Design the flange round the mouth of a flat vacuum valve body, through which gate and linkage, 301 mm wide and 36 mm thick with 16 mm guide bearings at the sides, are lifted out for service. From the mouth's centre, the stainless body below measures 310 × 48 mm outside and 286 × 40 mm inside, with guide tracks that widen it to 302 mm; the 342 × 80 mm bonnet above has M6 threads at y = ±32.5 for x = −150 to 150 in steps of 50, and at (±163.5, 0), takes 6 mm dowels at (−163.5, 18) and (163.5, −18), and is sealed by an O-ring of 218 mm bore and 3 mm cord. A jammed gate can lift the middle of the bonnet with 14 kN; the joint holds high vacuum, is baked at 150 °C and is needed 300 times a year, with its screws put in from below.

The flange joins a stainless body for good, so it is 304 and welded on. It starts as a laser blank, 342 × 80 × 14 mm when finished, and is milled on both sides. The seal face, groove and dowel holes are cut after welding, so that weld distortion cannot spoil them.

The mouth is 302 × 40 mm, level with the track floors and broad walls. Its 10 mm corners leave 20 mm straight at each end, enough for the 16 mm bearings.

The O-ring groove is 4 mm wide and 2.3 mm deep, which squeezes the cord by (3 − 2.3)/3 = 23% while the metal faces meet. It starts 2.5 mm from the mouth and leaves 2.7 mm to the screw holes, which thus stay outside the seal.

Counterbores of 11 mm, 6 mm deep, take the screw heads from below and clear the body by 3 mm. If the six screws nearest the middle took the whole 14 kN, or 2,330 N each, the flange would bend at about 2,330 × 8.5/(50 × 11.7²/6) = 17 MPa beside the body.

The model, in OpenSCAD:

```openscad
// Top flange.

$fn = 96;

CLEAR = 6.6;
COUNTERBORE = 11;
CAP_SINK = 6;
DOWEL_PRESS = 0.02;
BODY_W = 310;
BODY_T = 48;
WALL = 4;
EDGE_T = 12;
TRACK_DEPTH = 8;
ROOM_W = BODY_W - 2 * EDGE_T;
ROOM_T = BODY_T - 2 * WALL;
BONNET_W = 342;
BONNET_D = 80;
BONNET_T = 14;
CORNER_R = 6;
MOUTH_W = ROOM_W + 2 * TRACK_DEPTH;
MOUTH_R = 10;
GROOVE_W = 4;
GROOVE_DEPTH = 2.3;
GROOVE_OFFSET = 4.5;
BONNET_SCREWS = [
    for (y = [-32.5, 32.5], x = [-150:50:150]) [x, y],
    [-163.5, 0],
    [163.5, 0]
];
BONNET_DOWELS = [[-163.5, 18], [163.5, -18]];
BONNET_DOWEL_D = 6;
BONNET_DOWEL_SINK = 11;

eps = 0.01;

module rounded_rectangle(w, d, r) {
    offset(r = r) square([w - 2 * r, d - 2 * r], center = true);
}

// The outline of the top flange's mouth, grown all round.
module mouth(grow = 0) {
    rounded_rectangle(MOUTH_W + 2 * grow, ROOM_T + 2 * grow, MOUTH_R + grow);
}

difference() {
    translate([0, 0, -BONNET_T])
        linear_extrude(BONNET_T)
            difference() {
                rounded_rectangle(BONNET_W, BONNET_D, CORNER_R);
                mouth();
            }

    translate([0, 0, -GROOVE_DEPTH])
        linear_extrude(GROOVE_DEPTH + eps)
            difference() {
                mouth(GROOVE_OFFSET + GROOVE_W / 2);
                mouth(GROOVE_OFFSET - GROOVE_W / 2);
            }

    for (pos = BONNET_SCREWS)
        translate([pos[0], pos[1], -BONNET_T - eps]) {
            cylinder(d = CLEAR, h = BONNET_T + 2 * eps);
            cylinder(d = COUNTERBORE, h = CAP_SINK + eps);
        }

    for (pos = BONNET_DOWELS)
        translate([pos[0], pos[1], -BONNET_DOWEL_SINK])
            cylinder(d = BONNET_DOWEL_D - DOWEL_PRESS, h = BONNET_DOWEL_SINK + eps);
}
```
